A robot's shin consists of two parallel plates. Pins across them carry the upper eye of the cylinder that moves the foot, and the foot itself.

- The plates' inner faces are 106 mm apart. Each has a 5.5 mm hole on the pin's axis.
- The cylinder's eye and the foot's bronze bushes have bores of 10.02 mm and must turn freely on the pin.
- Worst load: 1,000 N from the cylinder, across the middle 34 mm. At the cylinder, nothing else supports the pin between the plates.
- The pin also helps to hold the plates at their distance.
- It swings slowly through small angles, indoors, with little chance to grease it.
- It must come out with ordinary tools.
- Eight a year.

The bores fix the diameter, so the steel has to bear the load. Each end carries 500 N, and with the load spread over 34 mm the moment at the middle is 500 × 0.0444 = 22 N m. On a 9.96 mm pin that is about 230 MPa. Plain mild steel would be at its yield point; heat-treated 42CrMo4 has ample reserve.

The pin is cut to 106 mm from heat-treated bar, so its ends meet the plates' inner faces and it serves as a spacer too. An M5 thread 11 mm deep in each end takes a screw through the plate. The screws clamp the plates on the ends, and friction carries the 500 N.

I grind the whole length, which gives the bushes a smooth track with 0.06 mm of play, and blacken it against rust. Half-millimetre chamfers help it into the bushes.

CAD program (CadQuery, mm):

```python
"""Leg pin."""

from math import radians, tan
import cadquery as cq

LEAD_IN = 0.5
PLAY = 0.04
DRIVE_L = 88
HUB_T = 9
SHIN_HALF = DRIVE_L / 2 + HUB_T
PIN_D = 10
PIN_TAP = 11


def tap(m, pitch, depth):
    """Blind thread; the core hole goes three pitches further and ends in the drill's point."""
    r = (m - pitch) / 2
    end = depth + 3 * pitch
    return (
        cq.Workplane("XZ")
        .polyline([(0, 0), (m / 2, 0), (m / 2, -depth), (r, -depth), (r, -end), (0, -end - r * tan(radians(31)))])
        .close()
        .revolve(360, (0, 0), (0, 1))
    )


thread = tap(5, 0.8, PIN_TAP).translate((0, 0, SHIN_HALF))

result = (
    cq.Workplane("XY")
    .circle((PIN_D - PLAY) / 2)
    .extrude(SHIN_HALF, both=True)
    .faces("<Z or >Z")
    .edges()
    .chamfer(LEAD_IN)
    .cut(thread)
    .cut(thread.mirror("XY"))
)
```
